A robot's lifting arm hangs on this plate at the nose of its cross beam. Origin on the beam's axis at the nose; x across, y up, arm in front.

- Beam, 140 × 160: M10 threads (±22, −66), (±56, 14), (±56, 66); 6 mm dowels (±63, −73).
- Guide blocks, front: centres (±50, −160) and (±50, 205), each with M5 threads on 32 × 36.
- Belt grip, front: M8 threads x 0, y 106.5/176.5/246.5.
- Lift drive, front: M8 screws x −117/−145, y −33/223. Its 130 square reducer passes back beside the plate, edge x −140, centre y 95.
- Stop arms, front: M10 threads x −118/−144, y −108/−72/262/298.
- Valve plate, against the edge x 104: M6, y −112/28/178.

Arm and payload weigh 93 kg; braking and weight bend the joint with 0.9 kN m. 200 yearly.

Everything that must line up with the arm bolts to one flat face, so I use 20 mm precision-milled plate in 6061-T6. It is flat as bought. A laser cuts the outline, and a mill adds the counterbores and threads.

The guide blocks lie above and below the beam's end, so their M5 screws go in from behind, clear of the beam. That also spreads the blocks 365 mm apart. The beam's M10 heads are sunk 10.5 so that the front stays clear for the arm. At 0.9 kN m the upper pair takes 900/0.132/2 = 3.4 kN a screw. Two dowels bring the plate back to the same place after repair.

A notch 24 deep and 160 high leaves the reducer 7 mm beside it and 15 above and below. The plate rises to y 310 only at the left, behind the upper stop arm. The edge is thick enough for M6 threads, 16 deep.

CAD program (CadQuery, mm):

```python
"""Head plate."""

import cadquery as cq

PITCH = {3: 0.5, 4: 0.7, 5: 0.8, 6: 1, 8: 1.25, 10: 1.5, 16: 2, 20: 2.5}
CLEARANCE = {3: 3.4, 4: 4.5, 5: 5.5, 6: 6.6, 8: 9, 10: 11, 16: 17.5, 20: 22}
COUNTERBORE = {4: 8, 5: 10, 6: 11, 8: 14, 10: 18}
GUIDES = {  # ISO 12090 profile rails and their blocks; sizes 25 and 30 have the long blocks
    20: dict(top=30, along=36, across=32),
    25: dict(top=40, along=50, across=35),
    30: dict(top=45, along=60, across=40)}
BELT_BACK = 2
SLIP = 0.03
DECK = 750  # the traverse rails' seat
IDLER_D = 60
BELT_LAND = 10  # from the face that carries a belt to the land between its teeth
IDLER_LIFT = BELT_LAND + BELT_BACK + IDLER_D / 2
CARRIAGE_T = 20
CARRIAGE_Z = DECK + GUIDES[30]["top"] + CARRIAGE_T  # its top
ARM_X = -515  # middle of the cross beam and of both stages
CROSS_H = 160
CROSS_Z = CARRIAGE_Z + GUIDES[25]["top"] + CROSS_H / 2
CROSS_PORTS = [(22, -66), (56, 14), (56, 66)]
CROSS_DOWELS = (63, -73)
DOWEL = (6, 24)
HEAD_X, HEAD_Z, HEAD_T, HEAD_NOTCH = (-672, -411), (730, 1208), 20, (-648, 160)
LIFT_BLOCK_Z, LIFT_DRIVE_Z = (775, 1140), 1030
STOP_ARM_Z = (845, 1215)
STOP_ARM_T = 60
STOP_ARM_X = (-633, -659)
STOP_ARM_SCREWS = 18
HEAD_EAR_X = -540
VALVE_BOX_Z = 763
STAGE_W = 146
STAGE_RAIL_X = 50
BELT_STRETCH = 3  # of the doubling belt, for about 550 N
STAGE_Z = (690, 2160 + BELT_STRETCH / 2)
HEAD_CLAMP_Z = STAGE_Z[1] - 1080
SPACER_SCREWS = (40, -30, -100)


def both(size, about=0):
    return about - size, about + size


def grid(xs, ys):
    return [(x, y) for x in xs for y in ys]


STAGE_FACE = ARM_X - STAGE_W / 2  # the face that carries a belt

# Hole places in the beam's section at its nose
CROSS_PORT_HOLES = [(x, y) for size, y in CROSS_PORTS for x in both(size)]
DOWEL_HOLES = [(x, CROSS_DOWELS[1]) for x in both(CROSS_DOWELS[0])]
LIFT_BLOCK_HOLES = grid(
    [x for rail in both(STAGE_RAIL_X) for x in both(GUIDES[20]["across"] / 2, rail)],
    [y for z in LIFT_BLOCK_Z for y in both(GUIDES[20]["along"] / 2, z - CROSS_Z)])
STOP_ARM_HOLES = grid(
    [x - ARM_X for x in STOP_ARM_X],
    [y for z in STOP_ARM_Z for y in both(STOP_ARM_SCREWS, z - CROSS_Z)])
SPACER_HOLES = [(0, HEAD_CLAMP_Z - CROSS_Z - y) for y in SPACER_SCREWS]
LIFT_EARS = grid(
    [STAGE_FACE - IDLER_LIFT - ARM_X - y for y in (2, 30)],
    both(128, LIFT_DRIVE_Z - CROSS_Z))
VALVE_PLATE_HOLES = [(VALVE_BOX_Z - CROSS_Z + z, 0) for z in (60, 200, 350)]

(left, right), (low, high) = [x - ARM_X for x in HEAD_X], [z - CROSS_Z for z in HEAD_Z]
notch, (below, above) = HEAD_NOTCH[0] - ARM_X, both(HEAD_NOTCH[1] / 2, LIFT_DRIVE_Z - CROSS_Z)
ear, peak = HEAD_EAR_X - ARM_X, STOP_ARM_Z[1] + STOP_ARM_T / 2 - CROSS_Z  # for the upper stop arm

inner_corners = (
    cq.selectors.NearestToPointSelector((ear, high, HEAD_T / 2))
    + cq.selectors.NearestToPointSelector((notch, above, HEAD_T / 2))
    + cq.selectors.NearestToPointSelector((notch, below, HEAD_T / 2)))

plate = (
    cq.Workplane("XY")
    .polyline([(left, low), (right, low), (right, high), (ear, high), (ear, peak), (left, peak),
               (left, above), (notch, above), (notch, below), (left, below)])
    .close()
    .extrude(HEAD_T)
    .edges("|Z and (<X or >X or >Y)").fillet(4)
    .edges(inner_corners).fillet(10)
)

# Screw, dowel and drive holes through the plate
plate = (
    plate.copyWorkplane(cq.Workplane("XY", origin=(0, 0, HEAD_T)))
    .pushPoints(CROSS_PORT_HOLES).cboreHole(CLEARANCE[10], COUNTERBORE[10], 10.5)
    .pushPoints(LIFT_BLOCK_HOLES).hole(CLEARANCE[5])
    .pushPoints(STOP_ARM_HOLES).hole(CLEARANCE[10])
    .pushPoints(SPACER_HOLES).hole(CLEARANCE[8])
    .pushPoints(DOWEL_HOLES).hole(DOWEL[0] + SLIP)
    .pushPoints(LIFT_EARS).hole(8)
)

# Blind threads in the edge, with the core hole three pitches deeper
plate = (
    plate.copyWorkplane(cq.Workplane("YZ", origin=(right, 0, HEAD_T / 2)))
    .pushPoints(VALVE_PLATE_HOLES).hole(6, 16)
    .pushPoints(VALVE_PLATE_HOLES).hole(6 - PITCH[6], 16 + 3 * PITCH[6])
)

result = plate
```
